A servo moves a small tail surface through this lever, 25° each way. Taking the surface's lower face as datum, the hinge pin of 1.5 mm lies 3 mm above it, inside a fork on the fixed tail with a 2.4 mm gap, and the pushrod's ball, held by an M2 screw, lies 8 mm below it, straight under the pin. The surface is 6 mm thick at the hinge and thins to an edge 33 mm behind, with 0.5 mm skins and a block inside that can hold the lever; a stalled servo pulls the ball with 85 N, and 400 are needed a year.

The lever must fit a 2.4 mm fork and hold an M2 thread, so I cut it from 2 mm 6061-T6 on the laser, drill and tap it, and anodise it.

A lever glued only to the thin surface would peel off. Here the hinge pin passes through the lever's own eye, and a tab runs 16 mm back inside the surface, to be bonded in the block. The stalled servo's 85 N on an 11 mm arm make 0.94 N m, which eye and tab share as a couple of about 100 N. The tab falls from 4.5 to 2.8 mm high, to stay under the upper skin.

Outside, a foot runs 23 mm back along the lower face. The eye is 4 mm across with a 1.55 mm hole, and under pull and couple together bears 131 / (1.5 × 2) = 44 MPa. The ball's boss is 7 mm across.

CAD program (OpenSCAD, mm):

```openscad
// Ruddervator horn.

$fn = 96;

RUDDER_R = 3;
RUDDER_ROD = 1.5;
HINGE_PLAY = 0.05;
HORN_T = 2;
HORN_DROP = 8;
HORN_FOOT = 23;
RUDDER_TAB = [16, 2.8, 4.5, 2];

hinge = RUDDER_R;
rod = RUDDER_ROD;

long = RUDDER_TAB[0];
rear = RUDDER_TAB[1];
front = RUDDER_TAB[2];
eye = RUDDER_TAB[3];

// Extrudes a side view (x, z) from y0 to y1.
module spanwise(y0, y1) {
    translate([0, y1, 0])
        rotate([90, 0, 0])
            linear_extrude(height = y1 - y0)
                children();
}

module view() {
    translate([0, -HORN_DROP])
        circle(r = 3.5);
    translate([0, hinge])
        circle(r = eye);
    polygon([
        [-HORN_FOOT, -0.1],
        [-HORN_FOOT, -1.6],
        [-1.2, -HORN_DROP - 3.2],
        [1.5, 3 - HORN_DROP],
        [1, 0],
        [0.7 * eye, hinge],
        [-eye / 2, front],
        [-long, rear],
        [-long, -0.1]
    ]);
}

module blade() {
    spanwise(-HORN_T / 2, HORN_T / 2)
        difference() {
            view();
            translate([0, -HORN_DROP])
                circle(d = 2);
            translate([0, hinge])
                circle(d = rod + HINGE_PLAY);
        }
}

blade();
```
